Two of these carry a bee smoker's hot pot on a wooden bellows board, 94 mm apart along the pot, so 20,000 are needed a year. The pot is a cylinder of 50 mm radius with its axis 83 mm above the board and parallel to it; its thin wall takes 3 mm rivets. One M5 bolt per bracket rises from the board's centre line to 10 mm above its face and takes a spring washer 9.2 mm across and an 8 mm square nut. On one of the two, an air tube's flat lip is riveted to the face toward the pot's bottom, 14.5 mm above the board. Pushing the lid shut loads each with 20 N along the pot and 35 N toward or away from the board. The pot reaches 250 °C, and the wood must stay cool.

The bracket must be stiff, yet a poor path for heat. I make it from 1.52 mm DC01 in a progressive die, then tumble and zinc-plate it. Tin would melt on the tabs, at 232 °C; zinc melts only at about 420 °C, and its plating is good for about the pot's 250 °C.

An upright web splits into two arms. Each ends in a 12 mm wide tab, riveted to the pot 35 degrees to either side of the lowest line, so the pot cannot rock. The flat web is weakest along the pot, so a 10 mm tongue is cut from its middle, bent over at 52 degrees and riveted under the pot as a brace. Two pressed ribs, 0.8 mm high, stiffen the web.

The foot is 41 mm wide, which steadies it on a single bolt. The bolt hole is 9 mm from the web's face, so the square nut has 5 mm between its flat and the web. Two 4.5 mm holes flank it. Every bracket gets the hole for the tube's lip, so that one die serves both places; on one of them it stays empty.

The model, in FreeCAD:

```python
"""Bracket."""

import math

import FreeCAD as App
import Part
from FreeCAD import Vector

PLATE, PLATE_R = 1.52, 1.6  # the sheet, and its inside bend radius
RIVET_HOLE = 3.2
FOOT_L, FOOT_W, FOOT_HOLE, FOOT_HOLE_Y, FOOT_HORN = 14.5, 41, 4.5, 13.5, 13.5
BOLT_HOLE = 5.5
BOLT_X = -9
WAIST_Z, ELBOW_Y, ELBOW_Z = 7, 38, 35
TAB_ANGLE, TAB_W, TAB_L, TAB_RIVET = 35, 12, 14, 8
BRACE_W, BRACE_SLOT, BRACE_ROOT, BRACE_BEND, BRACE_ANGLE = 10, 2.5, 15, 21, 52
BRACE_TAB, BRACE_EDGE = 11, 4.5  # riveted under the pot, where the riveter passes the foot
RIB_L, RIB_W, RIB_H, RIB_Y, RIB_Z, RIB_ANGLE = 22, 2.2, 0.8, 20.5, 18, 53
LIP_RIVET_Z = 14.5  # for the air tube's lip; the hole stays empty in one of the two brackets
POT_R = 50
POT_CLEAR = 33
AXIS_Z = POT_CLEAR + POT_R
KNEE = PLATE_R + PLATE
BRACE_L = (POT_CLEAR - BRACE_BEND - KNEE) / math.cos(math.radians(BRACE_ANGLE))
BRACE_RIVET = PLATE_R + BRACE_L * math.sin(math.radians(BRACE_ANGLE)) + BRACE_TAB - BRACE_EDGE

X, Y, Z = Vector(1, 0, 0), Vector(0, 1, 0), Vector(0, 0, 1)


def sin(angle):
    return math.sin(math.radians(angle))


def cos(angle):
    return math.cos(math.radians(angle))


def folded(place, t, width, start, heading, *moves):
    """A folded sheet, by its section along its middle line: a number is a straight, (angle, inside radius) a bend to the left."""
    x, y = start
    stations = [(x, y, heading)]  # the start, then the middle and the end of each move
    for move in moves:
        if isinstance(move, tuple):
            angle, radius = move
            step = 2 * (radius + t / 2) * sin(abs(angle) / 4)
        else:
            angle, step = 0, move / 2
        for _ in range(2):
            x += step * cos(heading + angle / 4)
            y += step * sin(heading + angle / 4)
            heading += angle / 2
            stations.append((x, y, heading))

    left = [Vector(x - t / 2 * sin(h), y + t / 2 * cos(h), -width / 2) for x, y, h in stations]
    right = [Vector(x + t / 2 * sin(h), y - t / 2 * cos(h), -width / 2) for x, y, h in reversed(stations)]
    edges = []
    corner = right[-1]
    for side, order in ((left, moves), (right, moves[::-1])):
        edges.append(Part.makeLine(corner, side[0]))
        for move, begin, middle, end in zip(order, side[::2], side[1::2], side[2::2]):
            if isinstance(move, tuple):
                edges.append(Part.Arc(begin, middle, end).toShape())
            else:
                edges.append(Part.makeLine(begin, end))
        corner = side[-1]
    sheet = Part.Face(Part.Wire(edges)).extrude(Vector(0, 0, width))
    sheet.Placement = place
    return sheet


# on the web, where the tab's bend starts: x towards the pot's axis, y through the web
TAB_PLACE = App.Placement(
    Vector(0, (POT_R + KNEE) * sin(TAB_ANGLE), AXIS_Z - (POT_R + KNEE) * cos(TAB_ANGLE)),
    App.Rotation(
        Vector(0, -sin(TAB_ANGLE), cos(TAB_ANGLE)),
        X,
        Vector(0, cos(TAB_ANGLE), sin(TAB_ANGLE)),
    ),
)
SIDE_PLACE = App.Placement(Vector(), App.Rotation(X, 90))  # x stays, y upwards
BRACE = [(BRACE_ANGLE, PLATE_R), BRACE_L, (90 - BRACE_ANGLE, PLATE_R), BRACE_TAB]


def bracket_web():
    """Half of the web."""
    neck = -2 * PLATE
    tab_root = [
        TAB_PLACE.multVec(Vector(*p))
        for p in ((neck, 0, TAB_W / 2), (0, 0, TAB_W / 2), (0, 0, -TAB_W / 2), (neck, 0, -TAB_W / 2))
    ]
    outline = [
        Vector(0, 0, KNEE), Vector(0, FOOT_W / 2, KNEE), Vector(0, FOOT_W / 2, WAIST_Z), Vector(0, ELBOW_Y, ELBOW_Z),
        *tab_root,
        Vector(0, BRACE_W / 2 + BRACE_SLOT, BRACE_ROOT), Vector(0, BRACE_W / 2, BRACE_ROOT),
        Vector(0, BRACE_W / 2, BRACE_BEND), Vector(0, 0, BRACE_BEND),
    ]
    web = Part.Face(Part.makePolygon(outline + outline[:1])).extrude(Vector(PLATE, 0, 0))
    for corner, radius in (((FOOT_W / 2, WAIST_Z), 10), ((ELBOW_Y, ELBOW_Z), 6), ((BRACE_W / 2 + BRACE_SLOT, BRACE_ROOT), 1), ((BRACE_W / 2, BRACE_ROOT), 1)):
        point = Vector(PLATE / 2, *corner)
        edge = min(web.Edges, key=lambda e: e.CenterOfMass.distanceToPoint(point))
        web = web.makeFillet(radius, [edge])
    return web


def bracket_foot():
    """The foot: a lobe for the bolt between two horns."""
    heel = PLATE - KNEE
    outline = [
        Vector(heel, 0), Vector(heel, FOOT_W / 2), Vector(2 - FOOT_HORN, FOOT_W / 2), Vector(-FOOT_HORN - 1, FOOT_HOLE_Y),
        Vector(1 - FOOT_HORN, FOOT_HOLE_Y - 4), Vector(-FOOT_L, 5), Vector(-FOOT_L, 0),
    ]
    half = Part.Face(Part.makePolygon(outline + outline[:1])).extrude(Vector(0, 0, PLATE))
    corners = [
        e for e in half.Edges
        if e.BoundBox.ZLength > PLATE / 2 and e.CenterOfMass.x < heel - 1 and e.CenterOfMass.y > 1
    ]
    half = half.makeFillet(2, corners)
    return half.fuse(half.mirror(Vector(), Y)).removeSplitter()


FOOT_HOLES = [((BOLT_X, 0), BOLT_HOLE), ((BOLT_X, FOOT_HOLE_Y), FOOT_HOLE), ((BOLT_X, -FOOT_HOLE_Y), FOOT_HOLE)]


def rib(depth):
    """A pressed rib's slopes, at 45 degrees, from x = depth backwards."""
    top = RIB_W / 2
    base = top + RIB_H
    reach = (RIB_L - RIB_W) / 2  # to the centres of the round ends
    section = Part.makePolygon([
        Vector(-base, -reach, 0), Vector(base, -reach, 0), Vector(top, -reach, RIB_H),
        Vector(-top, -reach, RIB_H), Vector(-base, -reach, 0),
    ])
    middle = Part.Face(section).extrude(Vector(0, 2 * reach, 0))
    end = Part.makeCone(base, top, RIB_H, Vector(0, reach, 0), Z, 180)
    slopes = middle.multiFuse([end, end.rotated(Vector(), Z, 180)]).removeSplitter()
    slopes.Placement = App.Placement(
        Vector(depth, RIB_Y, RIB_Z),
        App.Rotation(
            Vector(0, -sin(RIB_ANGLE), cos(RIB_ANGLE)),
            Vector(0, cos(RIB_ANGLE), sin(RIB_ANGLE)),
            Vector(-1, 0, 0),
        ),
    )
    return slopes


tab = folded(TAB_PLACE, PLATE, TAB_W, (0, PLATE / 2), 0, (-90, PLATE_R), TAB_L - PLATE_R)
tab_hole = Part.makeCylinder(
    RIVET_HOLE / 2,
    4 * PLATE,
    TAB_PLACE.multVec(Vector(KNEE - 2 * PLATE, -TAB_RIVET, 0)),
    TAB_PLACE.Rotation.multVec(X),
)
web = bracket_web().fuse(tab).cut(tab_hole).fuse(rib(0)).cut(rib(PLATE))
web = web.fuse(web.mirror(Vector(), Y)).removeSplitter()

foot = bracket_foot()
for at, d in FOOT_HOLES:
    foot = foot.cut(Part.makeCylinder(d / 2, 2 * PLATE, Vector(*at, 0)))

knee = folded(SIDE_PLACE, PLATE, FOOT_W, (PLATE / 2, KNEE), -90, (-90, PLATE_R))
brace = folded(SIDE_PLACE, PLATE, BRACE_W, (PLATE / 2, BRACE_BEND), 90, *BRACE)
brace_hole = Part.makeCylinder(RIVET_HOLE / 2, 4 * PLATE, Vector(-BRACE_RIVET, 0, POT_CLEAR - 2 * PLATE))
lip_hole = Part.makeCylinder(RIVET_HOLE / 2, 4 * PLATE, Vector(-2 * PLATE, 0, LIP_RIVET_Z), X)

result = web.fuse(knee).fuse(foot).fuse(brace).cut(brace_hole).cut(lip_hole).removeSplitter()
Part.show(result)
```
